- Job: closes the top of a gear bay in a crawler's hull, so that loose leads stay out of two bevel pairs and grease stays in.
- Datum: centre of the bay, at the height of its two ledges. x runs along the hull, y across.
- The bay is open from y = −33 to 33. Ledges run from there to y = ±42.
- Bulkheads wall the bay off at x = ±20.5 and rise above the ledges.
- Four 3 mm dowels stand 3.5 mm out of the ledges at x = ±19, y = ±37.5.
- The ledges have M3 threads at x = ±8, y = ±37.5.
- The gears stay 3 mm below the ledges. Clipped leads pass over the bay from 4.7 mm above them.
- Load: only the weight of slack leads. Dry gas inside the hull.
- 150 a year.

Nothing loads this piece, so a flat 2 mm sheet is enough. It keeps 2.7 mm under the clipped leads. 5052 sheet is laser cut with its holes in one go and needs no bending.

The outline follows the neighbours. It is 40.4 mm long, which leaves 0.3 mm to each bulkhead, small enough to hold grease and wide enough to drop in. The main field is 70 mm wide and laps each ledge by 2 mm.

The screws lie further out, where the dowels stand. So the sheet reaches out to 83 mm only in a 32 mm wide tab on each side. The tab's edge passes a dowel with 1.5 mm to spare, and the field's edge with 1 mm.

Four 3.4 mm holes on 16 × 75 mm take M3 screws. Corners are rounded by 1 and 2 mm.

CAD program (FreeCAD, mm):

```python
"""Gear cover. It lies on the ledges between the bulkheads, and shuts the bevel gears in; its corners clear the bulkheads' dowels."""

import FreeCAD as App
import Part
from FreeCAD import Vector

BAY_Y = 33
LEDGE_Y = 42
BULKHEAD_X = 20.5
GEAR_COVER_T, GEAR_COVER_TAB, GEAR_COVER_HOLES = 2, 32, (16, 75)
CLEARANCE = {1.6: 1.8, 2: 2.4, 2.5: 2.9, 3: 3.4, 4: 4.5, 5: 5.5, 6: 6.6}
SIDES = (-1, 1)


def corners(size, x=0):
    return [(x + s * size[0] / 2, t * size[1] / 2) for s in SIDES for t in SIDES]


def mirrored(half):
    """An outline that is symmetric about its second axis."""
    return [*half, *[(-u, *rest) for u, *rest in reversed(half)]]


def pad(points, amount):
    """A plate on a polygon; a third number rounds that corner."""
    vertices = [Vector(p[0], p[1], 0) for p in points]
    plate = Part.Face(Part.makePolygon(vertices + vertices[:1])).extrude(Vector(0, 0, amount))
    for u, v, r in [p for p in points if len(p) == 3]:
        middle = Vector(u, v, amount / 2)
        plate = plate.makeFillet(r, [e for e in plate.Edges if e.CenterOfMass.distanceToPoint(middle) < 0.001])
    return plate


x, y = BULKHEAD_X - 0.3, BAY_Y + 2
quarter = [(x, y, 1), (GEAR_COVER_TAB / 2, y, 1), (GEAR_COVER_TAB / 2, LEDGE_Y - 0.5, 2)]
cover = pad(mirrored([*[(u, -v, r) for u, v, r in reversed(quarter)], *quarter]), GEAR_COVER_T)
for u, v in corners(GEAR_COVER_HOLES):
    cover = cover.cut(Part.makeCylinder(CLEARANCE[3] / 2, GEAR_COVER_T + 2, Vector(u, v, -1)))

result = cover
Part.show(result)
```
